This is the left side of a factory robot's lower cover. It is welded into a one-piece cover that lifts off, and meets a separate rear cover.

Datum: lower edge, at the robot's mid-length; x forward, z up.
- Top cover: its underside is at z = 142.1, and the wall is welded to it.
- Front corner wall: butt-welded at x = 502, 1.9 mm thick.
- Rear cover: behind x = -502.6 it fills the side up to z = 112.4, with a 5.4 mm corner radius; above that it starts at x = -579. It must come off freely.
- Control recess: 472 mm wide at z = 107, 506 mm at the top edge.
- Chassis threads: M4 at x = ±490, z = 44. The welded parts may be about 0.5 mm out.
- Exposed to knocks and scuffs.

Butt-welding to the front corner and grinding flush calls for the same gauge, so the wall is 1.9 mm DC01. That also stands up to knocks. It is flat, so laser cutting finishes it with no bend.

The blank is 1,080.4 x 142.1 mm. At the rear it steps round the removable cover: below z = 113 it ends at x = -502, and a strip above runs back to x = -578.4. Edges and the 6 mm inside corner all keep 0.6 mm from the cover, so the seam looks even and the cover pulls away without scraping.

The recess is cut as a trapezoid, open at the top, to meet the recess's sloping end faces.

Two 5.5 mm holes take the M4 screws. Their 0.75 mm of play each way absorbs the welding error, and the screw heads still cover them. The wall is coated after the cover is welded, so no joint is left bare.

The part in FreeCAD (millimetres):

```python
"""Left wall, drawn flat: y is the height above its lower edge (the brief's z), and its outer face is z = 0.

SHOULDER_Z, SEAM_Z, RECESS_Z and the screws' z count from the floor, BODY_Z below that edge."""

import FreeCAD as App
import Part
from FreeCAD import Vector

SKIN = 1.9
CLEAR = {3: 3.4, 4: 4.5, 5: 5.5, 6: 6.6, 8: 9, 10: 11}
BOTH = (1, -1)
LENGTH = 1350
BUMPER = 20
BODY_X = LENGTH / 2 - BUMPER
BODY_R = 76
CORNER_X = BODY_X - BODY_R
BODY_Z, SHOULDER_Z = 37, 181
WALL_H = SHOULDER_Z - SKIN - BODY_Z
SEAM_X, SEAM_Z, SEAM_R, SEAM_GAP = 502, 150, 6, 0.6
SIDE_SCREW = (490, 81)  # x, z
RECESS_Z = 144
RECESS_X = 236
RECESS_MOUTH_X = 253
COVER_HOLE = CLEAR[5]


def side_wall_openings():
    """The control recess, the rear cover's step and the screw holes of a side wall, as x and z."""
    low = RECESS_Z - BODY_Z
    corners = [(-RECESS_X, low), (RECESS_X, low), (RECESS_MOUTH_X, WALL_H), (-RECESS_MOUTH_X, WALL_H)]
    points = [Vector(x, y, 0) for x, y in corners]
    recess = Part.Face(Part.makePolygon(points + points[:1])).extrude(Vector(0, 0, SKIN))

    step = Part.makeBox(2 * BODY_R, 2 * WALL_H, SKIN,
                        Vector(-SEAM_X - 2 * BODY_R, SEAM_Z - BODY_Z - 2 * WALL_H, 0))
    step = step.makeFillet(SEAM_R, [e for e in step.Edges if e.BoundBox.ZLength > SKIN / 2])

    holes = [Part.makeCylinder(COVER_HOLE / 2, SKIN, Vector(s * SIDE_SCREW[0], SIDE_SCREW[1] - BODY_Z, 0))
             for s in BOTH]
    return [recess, step] + holes


wall = Part.makeBox(CORNER_X - SEAM_GAP + SEAM_X, WALL_H, SKIN, Vector(SEAM_GAP - CORNER_X, 0, 0))
for opening in side_wall_openings():
    wall = wall.cut(opening)

result = wall
Part.show(result)
```
